Each leg of a small walking toy is driven by two rods on one pin, which stands in a plastic crank disc.

What the pin passes, outward from its seat on the disc's inner side:
- the disc, 6.3 mm thick there, with a 2.05 mm hole whose gripping ribs stand on 1.92 mm;
- a collar 3.5 mm long, whose 1.9 mm bore grips the pin;
- two plywood rods, 3 to 3.3 mm thick, with 2.2 mm holes and 0.2 mm of play at each face;
- a second collar, 3.5 mm long and with the same bore, that holds everything on.

Either rod can push with 10 N across the pin when a leg is held. A child presses the pin through from the inner side, and it must not pull out through the disc. There is 6.3 mm of space behind the seat. The pin turns right round in the rods once a second, indoors. 60,000 a year.

A headed pin answers this: the head stops it pulling through, and a collar closes the other end. At this number it is cold-headed from low-carbon wire, which needs no turning, and nickel plated against rust from fingers.

The shank is 2 mm, to bite on the ribs and in the collars, and run free in the rods. The worst load is 10 N on the outer rod, 8.85 mm from the disc with the thickest plywood: 88.5 N mm over 0.785 mm³ is 113 MPa, which drawn wire of this steel carries without hardening.

The stack adds up to 19.9 mm, or 20.5 mm with the thickest plywood. A length of 23 mm leaves at least 2.5 mm standing out, enough to start the last collar by hand. The head is 3.5 mm across and 0.8 mm thick, wide enough to bear on the disc all round the hole. A 0.3 mm chamfer at the tip finds the holes.

The part in build123d (millimetres):

```python
"""Crank pin."""

from build123d import *

LOW = (Align.CENTER, Align.CENTER, Align.MIN)
LEAD_IN = 0.3
PIN_D = 2
CRANK_PIN_L = 23
PIN_HEAD_D = 3.5
PIN_HEAD_H = 0.8
length = CRANK_PIN_L

with BuildPart() as pin:
    Cylinder(PIN_D / 2, length, align=LOW)
    chamfer(pin.edges().sort_by(Axis.Z)[-1], LEAD_IN)
    with Locations((0, 0, -PIN_HEAD_H)):
        Cylinder(PIN_HEAD_D / 2, PIN_HEAD_H, align=LOW)
    fillet(pin.edges().sort_by(Axis.Z)[0], LEAD_IN)

result = pin.part
```
